A 1.6 kg portable instrument stands on concrete and van floors and gets knocked against cabinets. This part protects the lower right side and carries that side's weight, about 8 N. Datum: x to the rear, y outward from the centre plane, z up from the ground.

- Body: underside at z = 3. Side wall at y = 61 (front) and 62 (rear), with corners cut back to y = 53.5 at x = -66 and 57.5 at x = 74. Walls lean in 1° downwards from z = 91.
- Fixing points: M3 threads at x = ±46.5, z = 42.5, with flanged metal sleeves 4.5 mm in diameter, 3.5 mm long overall, flange 7 × 0.5 mm.
- A battery slides out sideways: x = -54 to 65, up to z = 29.5.
- A USB port starts at z = 49, from x = 32 to 68.
- A folded screen reaches forward to x = -84, out to y = 55; shield its side.
- 3,000 a year.

The part has to cushion, stand and leave the battery free, so it is one EPDM arch, compression moulded with its parting at y = 62. The outer band is 6 mm thick. Its legs pass the battery with 1.5 mm at the front and 1 mm at the rear, and the inner edge of the arch clears the pack's top by 1 mm.

Behind the band, rubber fills the space to the leaning wall and hugs both corners. It also runs under the body, where 3 mm of it lifts the underside off the ground.

At the front the band continues to x = -88, past the folded screen, so a flat wall meets rubber first.

The screws tighten on their sleeves, with 3 mm of rubber under each flange, so the rubber isn't crushed. Each head ends at least 0.9 mm below the rim of a raised collar. Grooves 2 mm deep rib the legs, and the top edge stays at least 1.2 mm below the USB port.

The part in FreeCAD (millimetres):

```python
"""Lower bumper right."""

from math import radians, sin, tan

import FreeCAD as App
import Part
from FreeCAD import Vector

DRAFT = 1
PLAY = 0.2
PLAN = [(-66, 53.5, 5), (-53, 61, 6), (-41, 61), (-40, 62), (52, 62, 6), (74, 57.5, 5)]
BASE_Z = 3
DECK_Z = 91
BUMPER_IN, BUMPER_OUT, BUMPER_WRAP = 62, 68, 55.5
SLEEVE_D, SLEEVE_L, FLANGE_D, FLANGE_T = 4.5, 3.5, 7, 0.5  # the screws tighten on sleeves, not on rubber
SIDE_X = 46.5
LOWER_Z = 42.5
LOWER = [(-88, 0, 6), (-88, 25, 10), (-72, 47.5, 5), (-36, 47.5, 12), (-26, 51, 12), (16, 51, 12), (26, 47.5, 12), (79.5, 47.5, 5), (79.5, 0, 3), (66, 0, 2),
         (66, 33, 2), (36, 33, 12), (26, 36.5, 12), (-22, 36.5, 12), (-32, 33, 12), (-55.5, 33, 2), (-55.5, 0, 2)]
WING = [(-85.5, 2.5, 4), (-85.5, 24, 8), (-71, 44.5, 1), (-71, 2.5, 1)]
LOWER_DIMPLES = [(-27.5, 43), (-9.5, 44), (8.5, 44), (26.5, 43)]
WING_HOLES, LEG_X, LEG_HOLES = [(-77.5, 7.5), (-77.5, 23.5)], (-61.5, 72), (8, 34.5)
PACK_TOP = 29.5
OUT = Vector(0, -1, 0)


def poly(points):
    """A wire through (a, b) or (a, b, corner radius)."""
    starts, ends, arcs = [], [], []
    for i, (a, b, *radius) in enumerate(points):
        corner = Vector(a, b, 0)
        start = end = corner
        arc = []
        if radius:
            r = radius[0]
            back = (Vector(*points[i - 1][:2]) - corner).normalize()
            ahead = (Vector(*points[(i + 1) % len(points)][:2]) - corner).normalize()
            half = back.getAngle(ahead) / 2
            start = corner + back * (r / tan(half))
            end = corner + ahead * (r / tan(half))
            middle = corner + (back + ahead).normalize() * (r / sin(half) - r)
            arc = [Part.Arc(start, middle, end).toShape()]
        starts.append(start)
        ends.append(end)
        arcs.append(arc)
    edges = []
    for i, arc in enumerate(arcs):
        edges.append(Part.LineSegment(ends[i - 1], starts[i]).toShape())
        edges += arc
    return Part.Wire(edges)


def both(half):
    """A plan from its half at +y."""
    return [(p[0], -p[1], *p[2:]) for p in half] + half[::-1]


def upright(points, y, depth):
    """An (x, z) outline at y, extruded out of the bumper (-y)."""
    face = Part.Face(poly(points))
    face.Placement = App.Placement(Vector(0, y, 0), App.Rotation(Vector(1, 0, 0), 90))
    return face.extrude(OUT * depth)


def tapered(x, y, z, diameter, depth, taper):
    """A cone that narrows from y, outwards or, with a negative depth, inwards."""
    height = abs(depth)
    radius = diameter / 2
    return Part.makeCone(radius, radius - height * tan(radians(taper)), height, Vector(x, y, z), OUT * depth)


def hull():
    outline = poly(both(PLAN))
    inset = outline.makeOffset2D(-(DECK_Z - BASE_Z) * tan(radians(DRAFT)), 2).Wires[0]
    deck = outline.translated(Vector(0, 0, DECK_Z))
    base = inset.translated(Vector(0, 0, BASE_Z))
    return Part.makeLoft([deck, base], True, True)


def sleeve_y(x, z):
    """Where the sleeve of a bumper screw stands on the shell's drafted wall."""
    return PLAN[2 if x < 0 else 3][1] - (DECK_Z - z - SLEEVE_D / 2) * tan(radians(DRAFT))


def screw_seats(body, z):
    for x in (-SIDE_X, SIDE_X):
        seat_y = -sleeve_y(x, z) - SLEEVE_L + FLANGE_T
        body = body.fuse(tapered(x, -BUMPER_OUT + 1.5, z, 10.5, 2.1, 10))
        body = body.cut(Part.makeCylinder((FLANGE_D + PLAY) / 2, seat_y + BUMPER_OUT + 1, Vector(x, seat_y, z), OUT))
        body = body.cut(Part.makeCylinder(SLEEVE_D / 2, BUMPER_OUT - 50, Vector(x, -50, z), OUT))
    return body


def make_lower_bumper_right():
    body = upright(LOWER, -BUMPER_IN, BUMPER_OUT - BUMPER_IN)
    front = min(body.Faces, key=lambda face: face.CenterOfMass.y)
    body = body.makeFillet(1.2, front.Edges)

    corners = [(-68, 0, 2), (-68, 47.5, 2), (76, 47.5, 3), (76, 0, 2), (66, 0, 2), (66, PACK_TOP + 1), (-55.5, PACK_TOP + 1), (-55.5, 0, 2)]
    wrap = upright(corners, -BUMPER_WRAP, BUMPER_IN - BUMPER_WRAP)
    body = body.fuse(wrap).cut(hull())  # hugs the corners and carries the base

    body = body.cut(upright(WING, -66.8, BUMPER_OUT - 66.8))
    body = body.fuse([tapered(x, -66.8, z, 7.5, 0.8, 10) for x, z in WING_HOLES])
    body = body.cut([tapered(x, -BUMPER_OUT, z, 4.6, 64 - BUMPER_OUT, 8) for x, z in WING_HOLES])
    body = body.cut([tapered(x, -BUMPER_OUT, z, 5, 64 - BUMPER_OUT, 8) for x, z in LOWER_DIMPLES])

    grooves = []
    for x in [x + k * 3.4 for x in LEG_X for k in (-1, 0, 1)]:
        left, right, bottom, top = x - 1.8 / 2, x + 1.8 / 2, 23.5 - 42 / 2, 23.5 + 42 / 2
        groove = [(left, bottom, 0.8), (right, bottom, 0.8), (right, top, 0.8), (left, top, 0.8)]
        grooves.append(upright(groove, -66, BUMPER_OUT - 66))
    body = body.cut(grooves)

    eyes = [(x, z) for x in LEG_X for z in LEG_HOLES]
    body = body.fuse([Part.makeCylinder(7 / 2, BUMPER_OUT - 66, Vector(x, -66, z), OUT) for x, z in eyes])
    body = body.cut([Part.makeCylinder(4.4 / 2, BUMPER_OUT - 63.5, Vector(x, -63.5, z), OUT) for x, z in eyes])
    return screw_seats(body, LOWER_Z).removeSplitter()


result = make_lower_bumper_right()
Part.show(result)
```
